Tools clamped to a robot's aluminium post could slide off its free end if a clamp worked loose, so the end needs a collar. The post is a tube of 76 mm outside and 60 mm inside diameter, and its end face is 150 mm from the robot's tool face. Screws on a 100 mm circle hold the post's foot and are driven from the front, parallel to the tube, before the collar goes on. The tube's bore should stay open. The collar has to catch a clamp that slips at low speed and should weigh little; 150 are wanted yearly.

A collar wide enough to stop a clamp also covers the screws at the foot, which is why it is a separate ring that goes on last. I turn it from aluminium 6061-T6 tube, the lightest way to a plain ring; it weighs about 0.3 kg.

It is 116 mm in diameter, a step of 20 mm all round that a clamp can't pass. The bore is 0.04 mm under the tube's 76 mm and grips it over 14 mm, so a press fit holds it without screws or a groove in the post. A lip 4 mm thick, open to 70 mm, stops against the tube's end. That fixes how far the ring is pressed on, and leaves the 60 mm bore free. The corners are chamfered by 1 mm, which also helps the ring start straight on the tube.

The part in OpenSCAD (millimetres):

```openscad
// Mount ring.

$fn = 180;

LEAD_IN = 1; // chamfers of seats
PRESS = 0.02;

MOUNT_L = 150;
MOUNT_TUBE = 76;
MOUNT_END = [84, 116, 14];
MOUNT_BORE = 60;

module mount_ring() {
    bottom = MOUNT_L - MOUNT_END[2];
    top = MOUNT_L + 4;
    outer = MOUNT_END[1] / 2;
    seat = MOUNT_TUBE / 2 - PRESS;
    lip = MOUNT_BORE / 2 + 5;
    c = LEAD_IN;

    rotate_extrude()
        polygon([
            [seat + c, bottom],
            [outer - c, bottom],
            [outer, bottom + c],
            [outer, top - c],
            [outer - c, top],
            [lip + c, top],
            [lip, top - c],
            [lip, MOUNT_L + c],
            [lip + c, MOUNT_L],
            [seat, MOUNT_L],
            [seat, bottom + c]
        ]);
}

mount_ring();
```
